A robot arm carries glass slides through stains, rinses and a drying oven. This carrier holds one batch and hangs from a separate metal hanger.

Datum: the carrier's top face, at its middle.

- 20 slides, 76 × 26 × 1 mm and 4.9 g each, stand upright and go in from above by hand. Their tops stay within 45 mm above the datum, to remain under water.
- Liquid and rising hot air must pass between them.
- The hanger's two flat legs lie in the lengthwise middle plane, 2 mm thick and 5 mm wide, outer edges 116 mm apart, reaching 20 mm down. Each has a bead 0.8 mm high on its outer edge, starting 2.3 mm down. The legs spring inwards, and the hanger must not rock.
- Space in tanks and ovens: 136 × 40 mm, 37.5 mm deep.
- Xylene, ethanol, acid alcohol, water; up to 95 °C.
- 2,400 a year.

Twenty fine slots in each of 2,400 baskets a year are a job for injection moulding. PBT with 30% glass withstands xylene and acid alcohol, and stays stiff at 95 °C.

The slots are 4.5 mm apart, which leaves 3.5 mm between upright slides for liquid and air. Each is 1.3 mm wide at the bottom and 1.8 mm near the top, with a flared mouth. The taper releases the mould and guides the slide. Slides stand 32 mm deep, so their tops are 44 mm above the basket.

The slots are this narrow to keep the slides apart. In slots 0.3 mm wider, a slide's top can lean 1.8 mm to either side, so two neighbours can touch and shut the gap between them at the top. Here the lean is at most 1.25 mm, and about 1 mm stays open.

Below, the basket is open except for narrow ledges and a 3.2 mm bar along the middle, on which the slides stand. Liquid drains and hot air rises through gaps about 9 mm wide on each side of the bar.

A lug at each end, 2.4 mm thick, has a 6.2 × 2.4 mm opening. The hanger's leg springs in 0.7 mm to pass, and its bead catches underneath. Ribs 20 mm deep hold the leg on both faces against rocking.

The part in build123d (millimetres):

```python
"""Basket."""

from build123d import *

T = 2  # thickness of the hanger's legs, and of the ribs that hold them
SLOTS, SLOT_PITCH, SLOT_W, SLOT_SPAN = 20, 4.5, 1.3, 26.6  # for slides to ISO 8037-1, 76 x 26 x 1; in wider slots their tops can touch
BASKET_H = 36
BASKET_WALL = 2.4
LEG_X = 55.5
LEG_W = 5
LEG_GUIDE = 20
X, Y, Z = Vector(1, 0, 0), Vector(0, 1, 0), Vector(0, 0, 1)
DOWN = (Align.CENTER, Align.CENTER, Align.MAX)
CUT = Mode.SUBTRACT


def prism(axis, outline, start, end):
    """An outline of (u, v) or (u, v, corner radius), extruded along X, Y or Z."""
    plane = Plane.YZ.offset(start) if axis == X else Plane.XZ.offset(-start) if axis == Y else Plane.XY.offset(start)
    with BuildPart() as body:
        with BuildSketch(plane) as sketch:
            Polygon(*[p[:2] for p in outline], align=None)
            for u, v, radius in (p for p in outline if len(p) == 3):
                fillet(sketch.vertices().sort_by_distance((u, v, 0))[0], radius)
        extrude(amount=end - start, dir=axis)
    return body.part


def basket_room():
    """The room for the slides, open below but for a bar; z from the basket's top."""
    with BuildPart() as room:
        with BuildSketch():
            Rectangle(SLOTS * SLOT_PITCH + 3, 22)
        extrude(amount=BASKET_H, dir=-Z, taper=0.5)
        with BuildSketch(Plane.XY.offset(4 - BASKET_H)):
            with GridLocations(SLOT_PITCH, 0, SLOTS, 1):
                Rectangle(SLOT_W, SLOT_SPAN)
        extrude(amount=BASKET_H - 4, taper=-0.5)
        with BuildSketch(Plane.XY.offset(-1.2)):  # lead-in
            with GridLocations(SLOT_PITCH, 0, SLOTS, 1):
                Rectangle(SLOT_W + 0.4, SLOT_SPAN + 0.4)
        extrude(amount=1.2, taper=-28)
        add(prism(X, [(-1.6, -BASKET_H), (1.6, -BASKET_H), (1.4, 4 - BASKET_H), (-1.4, 4 - BASKET_H)], -LEG_X, LEG_X), mode=CUT)
        with GridLocations(2 * LEG_X - 1, 0, 2, 1):  # the hanger's legs spring inward until their beads are through
            Box(LEG_W + 1.2, T + 0.4, BASKET_WALL, align=DOWN)
    return room.part


with BuildPart() as basket:
    with BuildSketch():
        RectangleRounded(SLOTS * SLOT_PITCH + 3 + 2 * BASKET_WALL, 31, 2)
    extrude(amount=BASKET_H, dir=-Z, taper=1)
    with BuildSketch():
        RectangleRounded(2 * LEG_X + 14, 14, 3)
    extrude(amount=BASKET_WALL, dir=-Z, taper=1)
    with BuildSketch():  # guides keep it from rocking on the hanger's legs
        with GridLocations(2 * LEG_X - 6, 2 * T + 0.4, 2, 2):
            Rectangle(11, T)
    extrude(amount=LEG_GUIDE, dir=-Z, taper=0.5)
    add(basket_room(), mode=CUT)

result = basket.part
```
